- 500 a year, for a geared vehicle wheel. The part closes a fixed planet carrier and supports the wheel's outer bearing.
- Datum: the end faces of the carrier's three posts, positive outward.
- Posts: outer lips rise to 2.5 mm and form a 73 mm register. M6 threads lie on a 64 mm circle, midway between the planet pins.
- Pins: three, 10 mm, on a 24 mm radius, standing out 8.8 mm. Each has a hardened washer at the datum and sees up to 1,000 N, taken by the carrier, into which it is pressed 10 mm deep.
- Bearing: 80 × 100 × 10, from −0.2 to 9.8. Its inner ring must be held axially, with end play adjustable at assembly.
- Sun gear: 11.7 mm across, reaching 0.8 mm past the datum. It should be visible when the motor is fitted.
- A turning lid begins at 13.3 mm and leaves 88 mm of diameter.
- Bearing load: 1.08 kN, doubled by shocks. Running in grease.

The bearing has to run true with another on the carrier, so centring decides the shape. A 72.97 mm spigot fits the register, and the 79.97 mm journal is turned in the same chucking. The pins get 10.05 mm holes, so they don't fight the register, but the cover doesn't support them either: 1,000 N at the middle of a planet, 8.1 mm from the carrier's cheek, bends a pin by less than 0.01 mm at the cover, and the gap is 0.025 mm a side. The carrier holds the pins alone, at 1,000 × 8.1 / 98 = 83 MPa of bending, which hardened steel bears easily.

An 86 mm lip, 2 mm thick, holds the bearing's inner ring through a 0.2 mm shim. The shim is chosen by depth gauge and sets the end play without any grinding.

The whole cover is 12 mm thick and stays 1.3 mm clear of the lid. The M6 heads sink 6.5 mm, which leaves 5.5 mm under them and about 2.5 mm of wall to the journal. The 20 mm central bore clears the sun and lets the fitter see the teeth.

C45 is enough here: the bearing's inner ring stands still, and the planets rub on hardened washers.

CAD program (build123d, mm):

```python
"""Carrier cover. The brief's datum, the posts' end faces, lies at Z = -54.2 (POST_Z), and outward is -Z."""

import math
from build123d import *

LEAD_IN = 0.5  # chamfer on pilots, seats and shaft ends
PILOT_PLAY = 0.03  # comes off each spigot, H7/g6
CLEARANCE = {2: 2.4, 3: 3.4, 4: 4.5, 5: 5.5, 6: 6.6, 8: 9}
MODULE = 0.8
SUN_TEETH, PLANET_TEETH = 12, 48
PLANET_R = MODULE * (SUN_TEETH + PLANET_TEETH) / 2
FACE_W = 14
WASHER_T = 1
PLANET_FLOAT = 0.2
PIN_D = 10
PIN_PLAY = 0.05
WHEEL_BEARING_BORE = 80
WHEEL_BEARING_W = 10
SHOULDER_Z = -28
CHEEK_Z = SHOULDER_Z - WHEEL_BEARING_W
TEETH_IN_Z = CHEEK_Z - WASHER_T
TEETH_OUT_Z = TEETH_IN_Z - FACE_W
OUTER_BEARING_Z = TEETH_OUT_Z - WASHER_T
OUTER_FACE_Z = OUTER_BEARING_Z - WHEEL_BEARING_W
CARRIER_BORE = 20
POST_Z = OUTER_BEARING_Z - PLANET_FLOAT
REGISTER_D, REGISTER_L = 73, 2.5  # lips on the posts centre the cover, and with it the outer bearing
REGISTER_Z = POST_Z - REGISTER_L
CARRIER_SCREW = 6
POST_PCD = 64
CARRIER_HEAD_D, CARRIER_HEAD_DEPTH = 11, 6.5
SHIM_T, LIP_D, LIP_T = 0.2, 86, 2  # the shim takes out the wheel's end play; it is chosen with a depth gauge before the cover goes on
LIP_Z = OUTER_FACE_Z - SHIM_T


def polar(radius, count, start=0):
    turns = [math.radians(start + 360 * k / count) for k in range(count)]
    return [(radius * math.cos(a), radius * math.sin(a)) for a in turns]


PLANETS = polar(PLANET_R, 3, 90)
POST_SCREWS = polar(POST_PCD / 2, 3, 30)
JOURNAL_D = WHEEL_BEARING_BORE - PILOT_PLAY
CARRIER_COVER_OUTSIDE = [
    (LIP_D, LIP_Z - LIP_T, LEAD_IN), (LIP_D, LIP_Z), (JOURNAL_D, LIP_Z), (JOURNAL_D, REGISTER_Z - 0.2, 0.3),
    (REGISTER_D - PILOT_PLAY, REGISTER_Z - 0.2), (REGISTER_D - PILOT_PLAY, POST_Z, LEAD_IN)]
CARRIER_COVER_INSIDE = [(CARRIER_BORE, LIP_Z - LIP_T, LEAD_IN), (CARRIER_BORE, POST_Z, LEAD_IN)]


def outline(outside, inside=None):
    """The corners (diameter, station) round a turned section, with its chamfers worked in; without inside it is solid."""
    corners = [*outside, *(inside or [(0, outside[0][1]), (0, outside[-1][1])])[::-1]]
    points = []
    for before, (d, z, *size), after in zip(corners[-1:] + corners, corners, corners[1:] + corners[:1]):
        for other in (before, after) if size else ():
            part = size[0] / math.hypot((other[0] - d) / 2, other[1] - z)
            points.append((d + (other[0] - d) * part, z + (other[1] - z) * part))
        if not size:
            points.append((d, z))
    return points


def section(outside, inside=None):
    with BuildSketch(Plane.XZ) as half:
        with BuildLine():
            Polyline(*[(d / 2, z) for d, z in outline(outside, inside)], close=True)
        make_face()
    return half.sketch


def rounds(places, d, z0, z1, mode=Mode.ADD):
    with Locations(*[(x, y, (z0 + z1) / 2) for x, y in places]):
        Cylinder(d / 2, abs(z1 - z0), mode=mode)


def holes(places, d, z0, z1):
    rounds(places, d, z0, z1, Mode.SUBTRACT)


face = LIP_Z - LIP_T
with BuildPart() as cover:
    revolve(section(CARRIER_COVER_OUTSIDE, CARRIER_COVER_INSIDE), Axis.Z)
    holes(PLANETS, PIN_D + PIN_PLAY, face, POST_Z)
    holes(POST_SCREWS, CLEARANCE[CARRIER_SCREW], face, POST_Z)
    holes(POST_SCREWS, CARRIER_HEAD_D, face, face + CARRIER_HEAD_DEPTH)

result = cover.part
```
